Background: an indoor delivery robot needs a white cover low on each flank, over its drive wheel. Measure x along the robot from the drive axle, height from the floor and depth outwards from the robot's middle plane.

- Drive wheel: 125 diameter, outer face at depth 238.5, moving 19 up and down. The deck's edge is at depth 238.
- Castors swivel at x = ±305, depth 203. Their wheels, up to 125 high, sweep a radius of 102.
- At one end of each flank a scanner shield begins 338 from the axle; at the other a corner cap begins at 337.
- Two metal angles, 50 wide at x = ±145, are bonded to the inside between heights 110 and 155, at depth 265.
- A thin light cover rests on the top edge at about 182.
- Stay at least 50 off the floor and inside depth 290.
- It takes kicks from shoes.
- 40 a year, left and right.

Forty pieces a year won't carry an injection tool, so I vacuum-form 3 mm ABS, which is tough enough for shoes and white right through. The shape is symmetrical about the axle, so one tool makes both sides.

It is a shallow tray, 26 mm deep. The face lies at depth 268, which puts its inside on the angles at 265, and the rim ends at 242, clear of the wheel by 3.5 mm. The walls lean 5 degrees to leave the tool, and the face's edge is rounded 6 mm.

In side view it is a wide band with a deeper middle. The middle hides the drive wheel down to about 56 mm off the floor. Beyond it the lower edge rises through 60 mm arches to about 149, so the castor wheels swing out beneath. The ends stop about 335 from the axle, short of the shield and the cap.

The model, in CadQuery:

```python
"""Side skirt."""

import math
import cadquery as cq

WALL = 3  # formed ABS
SKIRT_TOP, WING_Z, SKIRT_Z, SKIRT_DRAFT, ARCH_R = 180, 151, 58, 5, 60
SIDE_SKIRT_DEEP = 26
SIDE_WING = 333
SIDE_FOOT = 190
SIDE_WAIST = 212


def both(size):
    return (-size, size)


def outline(*corners):
    """A polygon; a corner's third number is its radius."""
    points = [cq.Vector(x, y, 0) for x, y, _ in corners]
    face = cq.Face.makeFromWires(cq.Wire.makePolygon(points, close=True))
    for point, (_, _, radius) in zip(points, corners):
        corner = min(face.Vertices(), key=lambda v: (v.Center() - point).Length)
        face = face.fillet2D(radius, [corner])
    return face.outerWire()


def skirt_body(wings, foot, waist, deep, inset=0):
    """A skirt's outside, or with inset its inside: the face lies on z = 0, the rim below it, y is the height over the floor."""
    (near, far), tip = wings, 7
    face = outline(
        (near, SKIRT_TOP, tip),
        (near, WING_Z, tip),
        (-waist, WING_Z, ARCH_R),
        (-foot, SKIRT_Z, 14),
        (foot, SKIRT_Z, 14),
        (waist, WING_Z, ARCH_R),
        (far, WING_Z, tip),
        (far, SKIRT_TOP, tip),
    )
    grow = (deep * math.sin(math.radians(SKIRT_DRAFT)) - inset) / math.cos(math.radians(SKIRT_DRAFT))
    return (
        cq.Workplane("XY")
        .newObject([face.translate(cq.Vector(0, 0, -deep))])
        .toPending()
        .offset2D(grow)
        .extrude(deep - inset, taper=SKIRT_DRAFT)
        .faces(">Z")
        .edges()
        .fillet(6 - inset)
    )


SIDE_SKIRT = (both(SIDE_WING), SIDE_FOOT, SIDE_WAIST, SIDE_SKIRT_DEEP)

result = skirt_body(*SIDE_SKIRT).cut(skirt_body(*SIDE_SKIRT, WALL))
```
